A reducer's output flange turns this piece through half a turn to raise a robot's 800 kg load. The flange has a 28 mm centring spigot, 6 mm high, and M8 threads on a 72 mm circle at 90, 135, 180, 225 and 270° from the direction of the throw. A pin 34.2 mm from the axis drives a rod: its shank is 24 mm, and its head, 28 mm across and 2.8 mm thick, faces the reducer. The rod's near face runs 18.5 mm from the flange and sweeps over the whole crank. Torque reaches 313 N m and the rod's pull 8 kN. One is needed per robot, 1,000 a year.

The rod leaves 18.5 mm, so the crank is a plain disc 16 mm thick with 2.5 mm of air. A full disc of 108 mm is simply turned from C45; the pin's seat and the screw holes are then milled.

The pin is pressed into a 24 mm bore. Its head lies in a 32 mm well, 3 mm deep, on the reducer's side, so the flange shuts it in and the pin can't work out. That leaves 13 mm of bore to hold it square. Between this bore and the 28 mm centre bore stand 8.2 mm of steel, and 7.8 mm remain to the rim; beside the shallow well it is about 4 mm each.

Five M8 screws fill the half of the circle away from the pin. Their 15 mm counterbores are 8.5 mm deep, so the 8 mm heads stay below the face that the rod passes over.

CAD program (FreeCAD, mm):

```python
"""Crank."""

import math
import FreeCAD as App
import Part
from FreeCAD import Vector


def sin(angle):
    return math.sin(math.radians(angle))


def cos(angle):
    return math.cos(math.radians(angle))


def ring(diameter, count, start=0):
    return [(diameter / 2 * cos(start + 360 * k / count), diameter / 2 * sin(start + 360 * k / count)) for k in range(count)]


THROW = 34.2
CRANK_D = 108
CRANK_T = 16
CRANK_SCREWS, CRANK_PILOT, CRANK_SEAT = [p for k, p in enumerate(ring(72, 8)) if k not in (0, 1, 7)], 28, 24
CRANK_WELL = 32
CRANK_WELL_DEPTH = 3
CLEAR_HOLE = {3: 3.4, 4: 4.5, 5: 5.5, 6: 6.6, 8: 9, 10: 11, 16: 17.5}
LEAD_IN = 0.5  # chamfer at the mouth of each fitted bore


def bores(part, places, diameter, depth):
    """Flat-ended bores in the part, down from each place."""
    return part.cut([Part.makeCylinder(diameter / 2, depth, Vector(x, y, z - depth)) for x, y, z in places])


def lead_ins(part, places, diameter):
    """Lead-ins in the part, narrowing upwards from each place."""
    return part.cut([Part.makeCone(diameter / 2 + LEAD_IN, diameter / 2 - 0.2, LEAD_IN + 0.2, Vector(*p)) for p in places])


CRANK_SINK = 8.5  # counterbores keep the screw heads clear of the rod

crank = Part.makeCylinder(CRANK_D / 2, CRANK_T)
crank = crank.makeChamfer(1, [e for e in crank.Edges if abs(e.CenterOfMass.z - CRANK_T) < 1e-4])
crank = bores(crank, [(0, 0, CRANK_T)], CRANK_PILOT, CRANK_T)
crank = bores(crank, [(THROW, 0, CRANK_T)], CRANK_SEAT, CRANK_T)
crank = lead_ins(crank, [(0, 0, 0)], CRANK_PILOT)
crank = bores(crank, [(THROW, 0, CRANK_WELL_DEPTH)], CRANK_WELL, CRANK_WELL_DEPTH)
crank = lead_ins(crank, [(THROW, 0, CRANK_WELL_DEPTH)], CRANK_SEAT)
crank = bores(crank, [(x, y, CRANK_T) for x, y in CRANK_SCREWS], CLEAR_HOLE[8], CRANK_T)
crank = bores(crank, [(x, y, CRANK_T) for x, y in CRANK_SCREWS], 15, CRANK_SINK)

result = crank.removeSplitter()
Part.show(result)
```
